- Job: holds one fan in front of a sheet-steel bulkhead in a server, so that it blows rearward through the bulkhead's opening.
- Fan: 80 x 80 x 38 mm, 0.22 kg, bore 76 mm, screw holes 71.5 mm apart, for 4.8 mm self-tapping screws.
- Datum: the fan's axis on the bulkhead's front face. The opening there is 76 mm wide, and the sheet around it is flat and 1 mm thick.
- Room: floor 41 mm below the axis, cover 44 mm above, 55 mm to either side, 65 mm forward to the front grille. The grille is riveted in, has 5 mm square vents, and its flanges reach back to 51 mm from the bulkhead at the floor and 53 mm under the cover.
- With the cover off and its screws undone, the fan must lift straight out.
- Air at up to 35 °C, continuous running.
- Two in each server, one on either side: 4,000 a year.

A fan that lifts out upward wants a holder without a top. I bend one strip of 1 mm galvanised steel into a hat: a front plate, two sides and two flanges on the bulkhead. It is cut by laser, because the outline is simple and 4,000 a year pay for no die.

- **Width:** 82 mm inside leaves the fan 1 mm on each side.
- **Depth:** the front plate's inner face lies 40 mm from the bulkhead, so the 38 mm fan clears it by 2 mm as it lifts.
- **Height:** 81.4 mm, centred on the axis, stays clear of floor and cover.
- **Front plate:** a 76 mm hole matches the bore. Two 5 mm holes at the top take the screws, which is enough for 0.22 kg: the fan's weight hangs behind the plate and presses its lower edge against it. The grille stands 24 mm in front of this plate, too close for a straight driver, and its 5 mm vents do not pass a 6 mm driver blade. I therefore ask the grille's designer for an 8 mm hole in line with each screw, 35.75 mm above the fan's axis and as far to either side, so that the screw's 7 mm head passes too. Until the grille has these holes, the screws cannot be undone in the server, and the fan does not lift out. Screws at the bottom would not do: their holes in the grille would end little more than 1 mm above the floor, in the bend of its flange.
- **Flanges:** 11 mm wide, with two 3.1 mm rivet holes each, 60 mm apart.

The shape is symmetrical, so one piece serves both sides. It is riveted on with the screw holes at the top.

The model, in CadQuery:

```python
"""Fan holder."""

import cadquery as cq

T = 1  # sheet, and its inside bend radius
RIVET_HOLE = 3.1
FAN_PITCH = 71.5
FAN_BORE = 76
FAN_SCREW_HOLE = 5
HOLDER_X = 42
HOLDER_D = 41
UPPER = [(FAN_PITCH / 2, FAN_PITCH / 2), (-FAN_PITCH / 2, FAN_PITCH / 2)]  # in line with the driver holes asked for in the grille
HOLDER_RIVETS = [(x, z) for x in (-48, 48) for z in (-30, 30)]

holder = (
    cq.Workplane("XY")
    .workplane(offset=-40.7)
    .moveTo(0, HOLDER_D)
    .lineTo(HOLDER_X - 2 * T, HOLDER_D)
    .tangentArcPoint((HOLDER_X, HOLDER_D - 2 * T), relative=False)
    .lineTo(HOLDER_X, 2 * T)
    .tangentArcPoint((HOLDER_X + T, T), relative=False)
    .lineTo(HOLDER_X + 11, T)
    .lineTo(HOLDER_X + 11, 0)
    .lineTo(HOLDER_X + T, 0)
    .tangentArcPoint((HOLDER_X - T, 2 * T), relative=False)
    .lineTo(HOLDER_X - T, HOLDER_D - 2 * T)
    .tangentArcPoint((HOLDER_X - 2 * T, HOLDER_D - T), relative=False)
    .lineTo(0, HOLDER_D - T)
    .mirrorY()
    .extrude(2 * 40.7)
)

fan_opening = (
    cq.Workplane("XZ")
    .circle(FAN_BORE / 2)
    .pushPoints(UPPER)
    .circle(FAN_SCREW_HOLE / 2)
    .extrude(-HOLDER_D)
)
rivet_holes = (
    cq.Workplane("XZ")
    .pushPoints(HOLDER_RIVETS)
    .circle(RIVET_HOLE / 2)
    .extrude(-T)
)

result = holder.cut(fan_opening).cut(rivet_holes)
```
